This is the fixed core of an SC fibre plug. Measure x from the plane where the adapter's hooks catch, positive toward the tip.

- Adapter: its sleeve holder needs a 4.8 to 4.9 mm bore from x = 5.4 to 0.1. The hooks need shoulders 6.75 mm across and 3.8 high, with a 5.2 mm neck behind them to -2.3.
- Ferrule, 2.499 mm, in a 3.4 mm hexagonal carrier: front face at -0.7, 2.9 long. It slides back 1.5 mm and must not turn.
- Brass post, pushed in once from behind: 4.3 mm barrel from -5.1, a cone from -13.7 up to a 5.4 mm collar ending at -15.0. It pulls back with 108 N.
- Sliding sleeve outside, to fit one way up: room 6.9 x 5.7 mm, mouth 5.45 wide with its upper corners cut by 0.9. It pushes at x = -5.3 on anything 6.8 to 7.35 mm across. Pulled back, it draws the plug out at x = 1.0, by anything 5.5 to 6.7 mm across.

V-0, indoors, 800,000 a year.

The post's collar has to snap in once and then hold 108 N, so I want a tough plastic: unfilled PA6 V0, injection-moulded with a core pin from each end. The bores step down from both ends to a 0.8 mm wall, which is the carrier's forward stop.

Behind the wall a 3.6 mm hexagonal socket guides the carrier. The next 2.1 mm of bore is 4.25 mm, tight on the post's barrel. Two side windows take the collar. Their catches are 0.45 mm deep and 3.2 high, which gives 2.9 mm² and 38 MPa. Slits above and below, from x = -7.5 to the rear end, let the catches part.

Ridges 1.0 mm long form the hooks' shoulders, and their front faces take the sleeve's pull. Lugs 7.3 mm across, with square rear faces at -5.3, take the sleeve's push. The upper corners of the nose are cut by 0.9 mm so that the sleeve fits one way up. The nose's side wall is only 0.23 mm, because the adapter's bore and the sleeve's mouth leave little more.

The part in FreeCAD (millimetres):

```python
"""Inner body."""

import math
import FreeCAD as App
import Part
from FreeCAD import Vector

DRAFT = 0.5
SLOPE = math.tan(math.radians(DRAFT))
PLAY = 0.1  # on the diameter
STROKE = 1.5  # of the ferrule
HUB_FRONT = -0.7
HUB_REAR = -3.6
BARREL_FRONT = HUB_REAR - STROKE
BAND_END = -7.0
COLLAR_D = 5.4
COLLAR_FRONT = -13.7
COLLAR_REAR = -15.0
NOSE, NOSE_FLOOR, NOSE_BORE, NOSE_ANGLE = 5.4, 0.1, 4.85, 21
NOSE_W, NECK_W, BODY_H, CORNER = 5.3, 5.2, 5.5, 0.9
RIDGE_W, RIDGE_H, RIDGE_L = 6.75, 3.8, 1.0
LUG_W, LUG_H, LUG_FRONT, LUG_REAR = 7.3, 2.0, -3.5, -5.3
BODY_W, BODY_R, SHOULDER, BODY_END = 6.7, 0.3, -2.3, -17.4
THROAT_D, SOCKET_AF, BAND_BORE, BODY_BORE = 2.8, 3.6, 4.25, 4.35
BORE_FRONT = BARREL_FRONT + 0.2  # overtravel, so that the collar snaps
SLIT_FRONT, SLIT_W, SLIT_END_W = -7.5, 2.0, 3.2
CATCH, CATCH_H, CATCH_R = 0.45, 3.2, 0.35


def edges_along(shape, axis):
    """The straight edges of a shape that run along an axis."""
    return [
        e for e in shape.Edges
        if isinstance(e.Curve, (Part.Line, Part.LineSegment))
        and e.tangentAt(e.FirstParameter).cross(axis).Length < 1e-6
    ]


def prism(points, direction):
    """A solid from the corners of its section."""
    return Part.Face(Part.makePolygon(points + points[:1])).extrude(direction)


def slab(corners, height):
    """A solid from its corners (x, y) seen from above, half of its height each way."""
    return prism([Vector(x, y, -height / 2) for x, y in corners], Vector(0, 0, height))


def rod(start, end, d, slope=0):
    """A round length that opens by slope from d at start."""
    length = abs(end - start)
    base = Vector(start, 0, 0)
    direction = Vector(math.copysign(1, end - start), 0, 0)
    if slope == 0:
        return Part.makeCylinder(d / 2, length, base, direction)
    return Part.makeCone(d / 2, d / 2 + slope * length, length, base, direction)


def keyed(start, end, width, height):
    """A length of the body: the two upper corners are cut, so the grip fits one way up."""
    w, h = width / 2, height / 2
    return prism(
        [
            Vector(start, -w, -h),
            Vector(start, w, -h),
            Vector(start, w, h - CORNER),
            Vector(start, w - CORNER, h),
            Vector(start, -w + CORNER, h),
            Vector(start, -w, h - CORNER),
        ],
        Vector(end - start, 0, 0),
    )


def hexagon(x, af):
    """A hexagon square to the plug's axis at x, with two corners up and down."""
    r = af / 2 / math.cos(math.radians(30))
    points = [
        Vector(x, r * math.sin(math.radians(60 * i)), r * math.cos(math.radians(60 * i)))
        for i in range(6)
    ]
    return Part.makePolygon(points + points[:1])


def body_front_room():
    """The nose bore, which takes the adapter's sleeve holder, and the ferrule's way through the stop wall."""
    return rod(NOSE, NOSE_FLOOR, NOSE_BORE).fuse(rod(NOSE_FLOOR, HUB_FRONT, THROAT_D))


def body_rear_room():
    """The collar's way between two catches, the backpost's bore, the hub's socket, and the slits that let the catches part."""
    # the catches' faces are curved like the collar, which parts them evenly
    gap_w = COLLAR_D / 2 - CATCH
    gap_h = math.sqrt((COLLAR_D / 2) ** 2 - CATCH**2)
    bottom = Vector(COLLAR_FRONT, 0, -gap_h)
    top = Vector(COLLAR_FRONT, 0, gap_h)
    gap = Part.Face(Part.Wire([
        Part.Arc(bottom, Vector(COLLAR_FRONT, gap_w, 0), top).toShape(),
        Part.Arc(top, Vector(COLLAR_FRONT, -gap_w, 0), bottom).toShape(),
    ])).extrude(Vector(BODY_END - COLLAR_FRONT, 0, 0))
    catches = Part.makeBox(
        COLLAR_FRONT - BODY_END, BODY_W, CATCH_H,
        Vector(BODY_END, -BODY_W / 2, -CATCH_H / 2),
    ).cut(gap)
    socket_l = HUB_FRONT - BORE_FRONT
    socket = Part.makeLoft(
        [
            hexagon(HUB_FRONT, SOCKET_AF),
            hexagon(BORE_FRONT, SOCKET_AF + 2 * SLOPE * socket_l),
        ],
        True,
        True,
    )
    slit = slab(
        [
            (BODY_END, -SLIT_END_W / 2),
            (SLIT_FRONT, -SLIT_W / 2),
            (SLIT_FRONT, SLIT_W / 2),
            (BODY_END, SLIT_END_W / 2),
        ],
        2 * BODY_H,
    )
    slit = slit.makeFillet(0.9, [
        e for e in edges_along(slit, Vector(0, 0, 1))
        if abs(e.CenterOfMass.x - SLIT_FRONT) < 1e-4
    ])
    return (
        rod(COLLAR_FRONT, BODY_END, COLLAR_D + PLAY, SLOPE)
        .cut(catches)
        .fuse(rod(BAND_END, BODY_END, BODY_BORE, SLOPE))
        .fuse(rod(BORE_FRONT, BAND_END, BAND_BORE))
        .fuse(rod(BORE_FRONT, HUB_REAR, BAND_BORE, -1))
        .fuse(socket)
        .fuse(slit)
    )


nose = keyed(NOSE, 0, NOSE_W, BODY_H).common(
    rod(NOSE, 0, BODY_H + PLAY, math.tan(math.radians(NOSE_ANGLE)))  # lead-in on the corners
)
neck = keyed(0, SHOULDER, NECK_W, BODY_H)
barrel = slab(
    [
        (SHOULDER, -NECK_W / 2),
        (SHOULDER, NECK_W / 2),
        (LUG_FRONT, BODY_W / 2),
        (BODY_END, BODY_W / 2),
        (BODY_END, -BODY_W / 2),
        (LUG_FRONT, -BODY_W / 2),
    ],
    BODY_H,
)
barrel = barrel.makeFillet(BODY_R, edges_along(barrel, Vector(1, 0, 0)))
body = nose.fuse(neck).fuse(barrel)

# ridges: the adapter's hooks catch behind them
ridges = Part.makeBox(RIDGE_L, RIDGE_W, RIDGE_H, Vector(0, -RIDGE_W / 2, -RIDGE_H / 2))

# lugs: the grip's walls snap behind them, and push the plug home
lugs = slab(
    [
        (LUG_FRONT, -BODY_W / 2),
        (LUG_FRONT, BODY_W / 2),
        (LUG_REAR + 0.6, LUG_W / 2),
        (LUG_REAR, LUG_W / 2),
        (LUG_REAR, -LUG_W / 2),
        (LUG_REAR + 0.6, -LUG_W / 2),
    ],
    LUG_H,
)

# windows for the backpost's collar
windows = Part.makeBox(
    COLLAR_FRONT - COLLAR_REAR, BODY_W, CATCH_H + 2 * CATCH_R,
    Vector(COLLAR_REAR, -BODY_W / 2, -CATCH_H / 2 - CATCH_R),
)
windows = windows.makeFillet(CATCH_R, edges_along(windows, Vector(0, 1, 0)))

result = (
    body.fuse(ridges)
    .fuse(lugs)
    .removeSplitter()
    .cut(windows)
    .cut(body_front_room())
    .cut(body_rear_room())
    .removeSplitter()
)
Part.show(result)
```
